- Purpose: a small plate that carries the maker's name on the front of a laboratory sample changer.
- Neighbour: a flat, powder-coated aluminium front, 260 wide and 70 high. The badge is centred on the width, with its lower edge 27.5 above the front's lower edge.
- A signal lamp sits 101 to the right of centre; leave it well clear.
- No load beyond wiping with water or ethanol. Nothing may catch a cloth or a finger.
- The wall behind must not be pierced.
- Quantity: 100 a year.

With no holes allowed in the wall, the badge is glued, so its back is one plain flat face. It is cut by laser from 1 mm aluminium 5052, which needs no tool at a hundred pieces, and left bare, since water and ethanol do not harm it.

The plate is 39 mm wide. Its sides are 12 mm high, and an arc lifts the upper edge to 17 mm in the middle. It stands 1 mm proud of the front. All four corners are rounded at 1.5 mm in outline, so that no point catches a cloth. The laser, however, leaves the rim of the front face square, and there it could still catch a cloth or a finger: the cut plates are tumbled until the rims of both faces are round to 0.2 mm. The right end stays some 80 mm from the lamp.

The maker's name is engraved by laser about 0.1 mm deep after tumbling, so that ethanol cannot wipe it off. The brief gives neither the name nor its lettering, so the program leaves them out, and made from the program alone the badge would be blank. The lead engineer is asked to supply the lettering before the plates are ordered.

The part in FreeCAD (millimetres):

```python
"""Badge. The maker's name, engraved 0.1 deep after tumbling, is left undrawn."""

import math

import FreeCAD as App
import Part
from FreeCAD import Vector

BADGE_WIDTH = 39
BADGE_SIDE = 12
BADGE_HEIGHT = 17
BADGE_SHEET = 1
CORNER_ROUND = 1.5
EDGE_ROUND = 0.2  # by tumbling, on both faces


def badge_outline():
    half = BADGE_WIDTH / 2
    r = CORNER_ROUND
    x = half - r

    # top arc: its radius and the height of its centre
    rise = BADGE_HEIGHT - BADGE_SIDE
    top_radius = (half**2 + rise**2) / (2 * rise)
    top_centre = BADGE_HEIGHT - top_radius

    # upper corners: rounds tangent to the side and to the top arc
    reach = top_radius - r
    y = top_centre + math.sqrt(reach**2 - x**2)
    angle = math.acos(x / reach)
    end_x = x + r * math.cos(angle)
    end_y = y + r * math.sin(angle)
    mid_x = x + r * math.cos(angle / 2)
    mid_y = y + r * math.sin(angle / 2)

    # middle of the lower corner rounds
    low_x = x + r * math.sqrt(0.5)
    low_y = r - r * math.sqrt(0.5)

    curves = [
        Part.LineSegment(Vector(-x, 0, 0), Vector(x, 0, 0)),
        Part.Arc(Vector(x, 0, 0), Vector(low_x, low_y, 0), Vector(half, r, 0)),
        Part.LineSegment(Vector(half, r, 0), Vector(half, y, 0)),
        Part.Arc(Vector(half, y, 0), Vector(mid_x, mid_y, 0), Vector(end_x, end_y, 0)),
        Part.Arc(Vector(end_x, end_y, 0), Vector(0, BADGE_HEIGHT, 0), Vector(-end_x, end_y, 0)),
        Part.Arc(Vector(-end_x, end_y, 0), Vector(-mid_x, mid_y, 0), Vector(-half, y, 0)),
        Part.LineSegment(Vector(-half, y, 0), Vector(-half, r, 0)),
        Part.Arc(Vector(-half, r, 0), Vector(-low_x, low_y, 0), Vector(-x, 0, 0)),
    ]
    return Part.Face(Part.Wire([c.toShape() for c in curves]))


badge = badge_outline().extrude(Vector(0, 0, BADGE_SHEET))
rims = [
    e for e in badge.Edges
    if e.CenterOfMass.z < 0.01 or e.CenterOfMass.z > BADGE_SHEET - 0.01
]
badge = badge.makeFillet(EDGE_ROUND, rims)

result = badge
Part.show(result)
```
